- Needed: 400 a year, as the fixed pivot of a locking hook inside a sheet-metal cover.
- Datum: inner face A of one side of the cover. The other side is 41 mm away. Both are 1.5 mm thick, with a 4.5 mm hole on the post's axis.
- Hook: phosphor bronze, 3 mm thick, 8 mm bore, near face 23.7 mm from A. It swings 12°, without lubricant, and goes into the cover already mounted on the post.
- A sliding rod has a flat 0.3 mm beyond the hook's far face, which the hook must not rub.
- Sideways play at the pivot grows 8.1 times at the hook's tooth.
- Another rod passes square to the post, its surface 7 mm from the post's axis.
- Load: 200 N sideways from the hook, 25.2 mm from A, when somebody pulls a locked door.
- Indoor air with isopropanol vapour, 15 to 49 °C.

A hook that carries 200 N and may hardly wobble needs a pivot held at both ends. The post is 40.8 mm long, so it slips between the sides, and an M4 screw fixes each end. The tapped holes are 8 mm deep, enough for an M4 x 8 through the sheet.

It is turned from 303 bar, a stainless grade that cuts and taps easily and on which the bronze hook runs dry. The journal is 7.92 mm in diameter. Its 0.08 mm play in the bore becomes about 0.65 mm at the hook's tooth.

An 11 mm shoulder, 23.7 mm long, sets the hook's height and clears the passing rod by 1.5 mm. On the other side a groove for a 7 mm E-clip leaves the hook 0.15 to 0.2 mm end play, less than the 0.3 mm to the rod's flat.

The groove is the weakest section. The far screw carries 124 N (200 x 25.2 / 40.8), which at 14 mm gives 51 MPa in the 7 mm core, about a quarter of yield.

The model, in CadQuery:

```python
"""Hook post, along z. The origin is midway between the cover's sides; face A is at z = -20.5."""

import cadquery as cq

SHEET = 1.5  # thickness of the cover's sides
HOUSING_H = 44
ROOM = HOUSING_H / 2 - SHEET
HOOK_T = 3
ROD_Y = 6.5
POST_D = 11
POST_L = 2 * ROOM - 0.2
POST_TAP = 8
BORE, JOURNAL, POST_CHAMFER = 8, 7.92, 0.5
HOOK_Y = ROD_Y - 0.3 - HOOK_T
CLIP_D = 7
CLIP_GROOVE = 0.95
CLIP_Y = HOOK_Y + HOOK_T + 0.15

groove = (
    cq.Workplane("XY", origin=(0, 0, CLIP_Y))
    .circle(BORE)
    .circle(CLIP_D / 2)
    .extrude(CLIP_GROOVE)
)

post = (
    cq.Workplane("XY", origin=(0, 0, -ROOM))
    .circle(POST_D / 2)
    .extrude(ROOM + HOOK_Y)
    .faces(">Z")
    .workplane()
    .circle(JOURNAL / 2)
    .extrude(POST_L - ROOM - HOOK_Y)
    .faces("<Z or >Z")
    .edges()
    .chamfer(POST_CHAMFER)
    .cut(groove)
    .faces(">Z")
    .workplane(origin=(0, 0, 0))
    .hole(4, POST_TAP)
    .faces("<Z")
    .workplane(origin=(0, 0, 0))
    .hole(4, POST_TAP)
)

result = post
```
